Fingers lift a corkscrew's handle by this black lower shell, with up to 120 N near the tail. It must pass that force to the lower edges of two steel plates, 5.3 mm over both, with pin heads 0.3 mm proud. Take the main rivet as datum, x toward the tail, z toward the back. The plates' lower edges run from z = 9 at x = 52, through 6.8 at x = 80, to 0.9 at x = 94. The shell also houses the folded worm, which turns at (20, 3.4), lies nearly along x with its middle about 1 mm above the axis, is 9 mm across and ends at x = 87. The arm folds up against the shell, and its sides pass outside the nose, 13.7 mm apart at x = 28 from z = 0 up. The upper shell, 18 mm wide at most, is glued on along a curved seam and has 1.8 mm holes, 3.4 mm deep, at x = 30 and 94, 4.6 mm either side of the middle. It gets wet. 100,000 a year.

The fingers pull on the hollow's rims, about 5 mm outside the steel on either side, so the roof over the hollow bends. Two fingers spread the 120 N over some 40 mm of its length. On each side 60 N x 5 mm = 300 N mm then bends the roof, and as it bears on the plates' outer edges, the middle between them bends as hard. There it is only 1.0 to 1.1 mm thick, which makes up to 300 x 6 / (40 x 1.0²) = 45 MPa, before the glued upper shell takes its share. ABS yields at about 40 MPa, so the roof as drawn is too thin. The hollow's crown must come down by 0.4 mm from x = 44 to x = 80. The roof is then at least 1.4 mm thick there, which makes 300 x 6 / (40 x 1.4²) = 23 MPa, and the coil still clears it by about 0.4 mm. Further back the worm's point needs the room, and the hollow's closed end stiffens the roof. With that change, black ABS moulded in one shot is enough. It needs no paint.

A seat along its top follows the plates' lower edges, so the load spreads over their length. A slot through the nose lets the plates pass, with 0.1 mm beside the pin heads.

The underside is hollowed for the worm, about 12 mm wide round the 9 mm coil. The coil stands partly out of it, so a fingertip can reach it. Where the fingers pull, the hollow's rim is rounded to 1.2 mm.

Four pegs, 1.6 mm thick and 3 mm high, place the shell while the glue sets. They stand along the mould's pull, so the tool needs no side cores.

The model, in CadQuery:

```python
"""Body."""

import math
import cadquery as cq

WORM_AT = (20, 3.4)
ROWS = [(-7, 5.8, -6, 6.2, None), (3, 6.1, -4.6, 8.7, None), (11, 6.3, -0.8, 10.6, None), (18, 6.4, -0.5, 11.9, -1.7), (23, 6.45, 0.2, 12.7, -2),
        (28, 6.55, 2.6, 13.4, -2.6), (32, 6.8, 5.1, 13.8, -0.2), (37, 7.2, 7.5, 14.2, 4.4), (43, 7.6, 8.9, 14.5, 7.2), (50, 8, 9.2, 14.6, 7.8),
        (60, 8.4, 8, 14.2, 6.5), (70, 8.8, 5.6, 13.3, 3.3), (80, 9, 2.8, 11.8, -0.7), (90, 8, 1.2, 9.7, -2.1), (98, 6, 1.5, 7.6, -1.2),
        (103, 4, 2.5, 6.1, 0.6), (106.5, 2.2, 3.5, 5.1, 2.4), (108.5, 0.8, 4.1, 4.6, 3.6)]
HOLLOW = [(32, 2, 0, 4), (38, 5, 2, 7), (44, 6.2, 4.5, 7.6), (52, 6.8, 5.5, 7.9), (60, 6.8, 4.5, 7.5), (70, 6.4, 2, 6.7), (80, 6, 0, 5.8),
          (86, 5, -1, 4.6), (90, 3.2, -2, 2), (91.5, 1.5, -2.5, -0.5)]
HOLLOW_BACK = [(50, 5.2, 8.9, 9.7), (60, 6.4, 7.7, 9.2), (70, 7.1, 5.3, 8.3), (80, 7.1, 2.5, 7.3), (86, 6.2, 1.4, 6.2), (90, 4.6, 0.9, 4.2), (92.5, 2.4, 0.8, 2)]
RIM_R, RIM_FROM = 1.2, 47  # the hollow's rim is rolled where the fingers pull
FLANK_DRAFT = 2
SLOT_DRAFT = 0.6
HEAD_R = 5.7
PEG_D = 1.6
PEG_H = 3
PEG_Y = 4.6
PEGS_X = (30, 94)
SLOT_PLAY = 0.1
GAP = 1.3
PLATE_T = 2
PLATE_SEAT = [(44.5, 8.75), (52, 9), (60, 8.6), (70, 7.8), (80, 6.8), (86, 5.6), (90, 3.3), (94, 0.9), (100, 1.2)]
PIN_HEAD_H = 0.3
PLATE_OUT = GAP / 2 + PLATE_T
SLOT_Y = PLATE_OUT + PIN_HEAD_H + SLOT_PLAY


def arch(x, half, widest, crown, full, skirt):
    """A section across x: drafted flanks from skirt beyond its widest line, and a crown that is fuller as full goes from 1 to 1.3."""
    way, lean = math.copysign(1, crown - widest), math.tan(math.radians(FLANK_DRAFT))
    rise = (crown - widest) * 0.8
    at = lambda side, z: (side * (half - lean * way * (z - widest)), z)
    spring, foot = crown - rise, widest - way * skirt
    poles = [at(-1, spring), at(-1, spring + full * rise), (0, spring + rise * (8 - 4 * full) / 3), at(1, spring + full * rise), at(1, spring)]
    return cq.Workplane("YZ", origin=(x, 0, 0)).bezier(poles).lineTo(*at(1, foot)).lineTo(*at(-1, foot)).close().val()


def lofted(rows, full, skirt):
    """A solid through a section at each row, and one more on the curve between each two rows."""
    ends = [[2 * a - b for a, b in zip(*pair)] for pair in (rows[:2], rows[:-3:-1])]
    run = [ends[0], *rows, ends[1]]
    between = [[(9 * (b + c) - a - d) / 16 for a, b, c, d in zip(*run[k:k + 4])] for k in range(len(rows) - 1)]
    sections = [arch(*row, full, skirt) for row in sorted([*map(list, rows), *between])]
    return cq.Workplane(obj=cq.Solid.makeLoft(sections))


def slot(half, x0, x1, draft):
    """A prism along x, half wide at the worm pin's height; it widens downward by draft."""
    lean = math.tan(math.radians(draft))
    points = [(side * (half - lean * (z - WORM_AT[1])), z) for side, z in ((1, -8), (1, 16), (-1, 16), (-1, -8))]
    return cq.Workplane("YZ", origin=(x0, 0, 0)).polyline(points).close().extrude(x1 - x0)


def above_seam():
    """All that lies above the seam between cover and body, which runs on round the underside of the head."""
    under, chin = [(HEAD_R * math.cos(math.radians(a)), HEAD_R * math.sin(math.radians(a))) for a in (240, 300)]
    return (
        cq.Workplane("XZ")
        .moveTo(-HEAD_R, 0)
        .threePointArc(under, chin)
        .spline([chin, *[(x, z) for x, _, z, _, _ in ROWS[2:]], (112, 4.5)])
        .lineTo(130, 4.5)
        .lineTo(130, 35)
        .lineTo(-25, 35)
        .lineTo(-25, 0)
        .close()
        .extrude(30, both=True)
    )


def pegs(play=0):
    """The body's pegs, or with play the cover's holes for them."""
    above = above_seam().val()
    feet = []
    for x in PEGS_X:
        upright = cq.Edge.makeLine(cq.Vector(x, 0, -20), cq.Vector(x, 0, 30))
        seam = min(v.Z for v in upright.intersect(above).Vertices())
        feet += [(x, PEG_Y, seam - 1), (x, -PEG_Y, seam - 1)]
    return cq.Workplane("XY").pushPoints(feet).cylinder(PEG_H + 1 + 2 * play, (PEG_D + play) / 2, centered=(True, True, False))


def body_skin():
    return lofted([(x, half, seam, belly) for x, half, seam, _, belly in ROWS if belly is not None], 1.15, 1)


def hollow_back():
    """The wall over the hollow, where it rises into the cover."""
    return lofted(HOLLOW_BACK, 1, 0.2)


def core_seat():
    """Room for the core plates: a slot through the body's nose, and a seat along its top."""
    return (
        cq.Workplane("XZ")
        .spline(PLATE_SEAT)
        .lineTo(102, 14)
        .lineTo(15, 14)
        .lineTo(15, -5)
        .lineTo(PLATE_SEAT[0][0] - 0.3, -5)
        .close()
        .extrude(5, both=True)
        .intersect(slot(SLOT_Y, 10, 110, -SLOT_DRAFT))
    )


body = body_skin().cut(above_seam()).union(hollow_back()).union(pegs()).cut(core_seat())
hollow = lofted(HOLLOW, 1, 8)
skins = [cq.Compound.makeCompound(solid.faces().vals()) for solid in (body, hollow)]


def on_rim(edge):
    """Whether an edge is where the hollow breaks through the body's skin, behind RIM_FROM."""
    middle = edge.positionAt(0.5)
    point = cq.Vertex.makeVertex(*middle.toTuple())
    return middle.x > RIM_FROM and all(point.distance(skin) < 0.01 for skin in skins)


result = body.cut(hollow).edges().filter(on_rim).fillet(RIM_R)
```
